- Carries one driven wheel of an indoor cart, and takes its torque from a gear motor that slides in after the bearings are on.
- Datum: the gear motor's face; distances run outward along the axle.
- Motor: boss up to 2.5; shaft Ø8 up to 22, with a key 3 wide from 6 to 20.
- Two bearings, 15 × 32 × 9, at 6 to 15 and 32 to 41, with a loose sleeve between their inner rings.
- Wheel hub: bore 15, from 41 to 66, for a 5 × 5 × 20 key. The wheel's middle is at 59. It must come off outward after one M6 screw with a washer is removed.
- Loads: 6 N m peak; 400 N across the axle at the wheel, shocks included.
- Wet floors now and then.
- Needed: 100 a year.

I turn it from C45 and blacken it. A Ø19 collar from 3 to 6 stops the first bearing and stays 0.5 off the motor's boss. The bearing seats are Ø15 for a press fit. The wheel's seat is 0.02 smaller, so that the hub slides off by hand. The axle ends at 66, level with the hub, with an M6 thread for the screw.

The motor's shaft enters a Ø8 bore, 21 deep. Broaching a blind bore is awkward, so its keyway is a 3 mm slot milled right through the wall and open at the end. That weakens it most: as an open tube, Ø15 × 3.5 wall, it sees 44 MPa in shear at 6 N m, which C45 bears easily.

At the outer bearing's face the wheel's 400 N act on an 18 mm lever: 7,200 / 331 = 22 MPa. The wheel's keyway, 3 deep, runs from 43 to 63.

CAD program (build123d, mm):

```python
"""Axle. The bearings are pressed on against the collar; the gear motor slides in afterwards, its key in an open slot."""

from build123d import *

AXLE_D = 15
MOTOR_SHAFT = 8
PLATE_T = 6
BLOCK_L = 37
BLOCK_LIP = 2
HUB_FACE = 66
AXLE_START, AXLE_COLLAR, AXLE_END, SLIDING = 3, 19, HUB_FACE, 0.02  # the wheel's washer seats on the axle's end, and keeps hub, inner rings and sleeve against the collar
AXLE_SOCKET, AXLE_THREAD, MOTOR_KEY = (MOTOR_SHAFT, 21), (6, 12), (3, 14)
KEY, KEY_L, KEY_AT, KEYWAY_Y = 5, 20, 53, AXLE_D / 2 - 3
PITCH = {2: 0.4, 2.5: 0.45, 3: 0.5, 4: 0.7, 5: 0.8, 6: 1.0, 10: 1.5}  # ISO metric coarse
SUB = Mode.SUBTRACT
DOWN = (Align.CENTER, Align.CENTER, Align.MAX)
Y = (0, 1, 0)
Z = (0, 0, 1)
NZ = (0, 0, -1)


def facing(points, out):
    """Places at the points, with their z along out."""
    return [Plane(origin=p, z_dir=out).location for p in points]


def bore(points, out, d, deep):
    with Locations(*facing(points, out)):
        Cylinder(d / 2, deep, align=DOWN, mode=SUB)


def tapped(points, out, d, deep):
    """Blind threads; the core hole goes 3 pitches further."""
    bore(points, out, d, deep)
    bore(points, out, d - PITCH[d], deep + 3 * PITCH[d])


def polygon(points, plane=Plane.XY):
    return plane * Face(Wire.make_polygon(points))


def turned(profile, mode=Mode.ADD):
    """Revolves (diameter, z) about z."""
    revolve(polygon([(d / 2, z) for d, z in profile], Plane.XZ), Axis.Z, mode=mode)


AXLE_SEATS = PLATE_T + BLOCK_L - BLOCK_LIP  # the wheel's hub begins here
AXLE = [(AXLE_COLLAR - 0.6, AXLE_START), (AXLE_COLLAR, AXLE_START + 0.3), (AXLE_COLLAR, PLATE_T), (AXLE_D, PLATE_T), (AXLE_D, AXLE_SEATS - 1), (AXLE_D - SLIDING, AXLE_SEATS - 0.5),
        (AXLE_D - SLIDING, AXLE_END - 0.8), (AXLE_D - 1.6, AXLE_END)]
MOTOR_KEYWAY_END, MOTOR_KEYWAY_Y = 21, 3


def key_outline(y):
    with BuildSketch(Plane((0, y, KEY_AT), Z, Y), mode=Mode.PRIVATE) as s:
        SlotOverall(KEY_L, KEY)
    return s.sketch


with BuildPart() as p:
    turned([(0, AXLE_START), *AXLE, (0, AXLE_END)])
    bore([(0, 0, AXLE_START)], NZ, *AXLE_SOCKET)
    tapped([(0, 0, AXLE_END)], Z, *AXLE_THREAD)
    with BuildSketch(Plane((0, MOTOR_KEYWAY_Y, 0), Z, Y)):
        SlotCenterToCenter(2 * MOTOR_KEYWAY_END, MOTOR_KEY[0])
    extrude(amount=AXLE_COLLAR, mode=SUB)
    extrude(key_outline(KEYWAY_Y), amount=KEY, mode=SUB)  # DIN 6885 keyway

result = p.part
```
